This part sits between two vacuum flanges, lines them up, stops them at a set gap and carries a rubber O-ring round its outside. Sizes are from the common axis and the middle plane, z = 0.

- Flange faces stop at z = ±1.95 mm (±0.05 each) and are flat from 26.2 to 40 mm diameter.
- Each flange has a recess 26.2 mm across, with its floor 2.5 mm behind the face. The part must locate there within 0.15 mm of the axis and stay off the floor.
- O-ring: free bore 27.94 ±0.30 mm, cord 5.33 ±0.13 mm, centred on z = 0. It holds on by 0.5 to 4% stretch, goes on with under 10%, and needs backing against air pushing it inward.
- Pipe bore 25 mm; keep 90% of its area open.
- Axial load 1,200 N.
- High vacuum, acid traces, -20 to 200 °C.
- Usable either way up.
- 50,000 a year, with no second set-up.

Two lips, a stop and an O-ring seat, all on one axis, make this a turned part. It is cut from 316L tube in one grip and parted off; 316L should stand the acid traces and doesn't outgas as a porous metal would.

The lips are 26.01 mm outside, so they sit within 0.1 mm of the axis. At 7.87 mm overall, each end stays 0.52 mm off its recess floor, so the parted end never seats. The lips carry no axial load, and a 0.51 mm wall leaves the bore at 24.99 mm.

The rib is 3.91 mm thick and takes the clamp: 1,200 N on about 130 mm² of flat is 9 MPa. Its groove has the cord's radius, 2.665 mm, and a 28.5 mm root that stretches the O-ring 2%. The 29.4 mm rim asks for 5% to pass. Rounds of 0.1 mm spare the rubber; at the lips' feet they need recess edges broken to match.

CAD program (build123d, mm):

```python
"""Centering ring. A thin sleeve with a grooved rib round its middle; it fits either way up."""

from build123d import *

LIP_D = 26.01  # a lip enters each flange's recess, 26.2 across and 2.5 deep
BORE_D = 24.99
HEIGHT = 7.87
RIB_T = 3.91  # the flange faces stop on the rib, with the stretched cord squeezed 26%
RIB_D = 29.4
GROOVE_D = 28.5  # stretches the O-ring 2%, and 0.9 to 3.1% over its bore's tolerance
EDGE_R = 0.1
CORD_D = 5.33
GROOVE_R = CORD_D / 2  # the groove backs the cord against the outside air
GROOVE_CENTRE = GROOVE_D / 2 + GROOVE_R

outward = (Align.MIN, Align.CENTER)
with BuildPart() as ring:
    with BuildSketch(Plane.XZ) as wall:
        with Locations((BORE_D / 2, 0)):
            Rectangle((LIP_D - BORE_D) / 2, HEIGHT, align=outward)  # both lips
            Rectangle((RIB_D - BORE_D) / 2, RIB_T, align=outward)  # rib
        with Locations((GROOVE_CENTRE, 0)):
            Circle(GROOVE_R, mode=Mode.SUBTRACT)  # the O-ring's seat
        fillet(wall.vertices(), EDGE_R)
    revolve(axis=Axis.Z)

result = ring.part
```
